- Crosspiece on the front of a parcel drop box, between delivery flap and collection door. One per box, 3,000 a year.
- Datum: centreline, front face, and the rail's underside (z = 0).
- Posts to left and right: faces at x = ±185, 13 deep, with M4 rivet nuts at y = 6.5, z = 29 and 69.
- The flap's lower edge is at z = 101, the door's top at z = −3. Both want a 3 mm gap.
- The door's upper pin, Ø6, comes up at x = 172, y = 7.
- The door's stay turns on an M5 screw at x = 57, y = 23, below the rail. It pulls with up to 213 N when the open door is pushed.
- Parcels fall past behind it: nothing may stand further back than y = 40.
- No screw may show on the front. Outdoors, in rain.

The two gaps make the rail 98 high. I fold it as a shallow pan from 0.76 mm stainless 430, laser cut, bent on a press brake and powder coated.

The ends turn back 13 mm against the posts. Their Ø4.5 holes take the M4 screws from inside the pan, so the front stays plain. The upper flange is also 13 deep.

The lower flange has more to do. The stay's screw sits at y = 23, so the flange runs back to y = 33 and leaves 10 mm of sheet behind the screw's axis. Its edge turns up 7 mm, which stiffens it against the stay's pull. The hole is Ø5.3, and bearing stress is 213 / (5 × 0.76) = 56 MPa. The door's pin turns in a Ø6.5 hole in the same flange, so pin and stay keep their distance from one laser cut.

The model, in FreeCAD:

```python
"""Rail. Its lower flange is wide and lipped, to carry the door stay."""

import FreeCAD as App
import Part
from FreeCAD import Vector

WIDTH = 410
T = 0.76  # panel sheet and its inside bend radius
BEND = 2 * T  # outside bend radius
OPENING, GAP = 370, 3
RAIL_H = 98
POST_D = 13
JAMB = OPENING / 2
EDGE = JAMB - GAP  # half the width of flap and door
SCREW_HOLE = 4.5
RAIL_SCREWS = [(POST_D / 2, RAIL_H / 2 + dz) for dz in (-20, 20)]  # y, z on the rail
PIN_HOLE = 6.5
PIN_IN = 7
BOLT_HOLE = 5.3
DOOR_PIVOT = (EDGE - 10, PIN_IN)
STAY_Y = 23
TRACK_D = 33
LIP_H = 7
STAY_PIVOT = (DOOR_PIVOT[0] - 115, STAY_Y)


def block(length, depth, height, y, z):
    """A box centred across the rail, with its low front edge at y, z."""
    return Part.makeBox(length, depth, height, Vector(-length / 2, y, z))


def rounded(solid, radius, bends):
    """A block with some edges rounded, each given by the signs of its x, y, z from the centre."""
    edges = []
    for edge in solid.Edges:
        offset = edge.CenterOfMass - solid.CenterOfMass
        if tuple((c > 0.01) - (c < -0.01) for c in offset) in bends:
            edges.append(edge)
    return solid.makeFillet(radius, edges)


def folded(outside, inside, bends):
    """Folded sheet: what is left of one block around another, with the selected edges bent round."""
    return rounded(outside, BEND, bends).cut(rounded(inside, T, bends))


# Upright panel with its edges folded back, open at the corners
side_h = RAIL_H - 2 * BEND
flange_w = 2 * (JAMB - BEND)
sides = folded(
    block(2 * JAMB, POST_D, side_h, 0, BEND),
    block(2 * (JAMB - T), POST_D, side_h, T, BEND),
    [(-1, -1, 0), (1, -1, 0)],
)
flanges = folded(
    block(flange_w, POST_D, RAIL_H, 0, 0),
    block(flange_w, POST_D, RAIL_H - 2 * T, T, T),
    [(0, -1, -1), (0, -1, 1)],
)

# Wide lower flange with its lip
track = folded(
    block(flange_w, TRACK_D - BEND, LIP_H, BEND, 0),
    block(flange_w, TRACK_D - T - BEND, LIP_H, BEND, T),
    [(0, 1, -1)],
)

screw_holes = [
    Part.makeCylinder(SCREW_HOLE / 2, WIDTH, Vector(-WIDTH / 2, y, z), Vector(1, 0, 0))
    for y, z in RAIL_SCREWS
]
pin_hole = Part.makeCylinder(PIN_HOLE / 2, 3 * T, Vector(*DOOR_PIVOT, -T))
bolt_hole = Part.makeCylinder(BOLT_HOLE / 2, 3 * T, Vector(*STAY_PIVOT, -T))

result = sides.fuse(flanges).fuse(track)
for hole in screw_holes + [pin_hole, bolt_hole]:
    result = result.cut(hole)
result = result.removeSplitter()
Part.show(result)
```
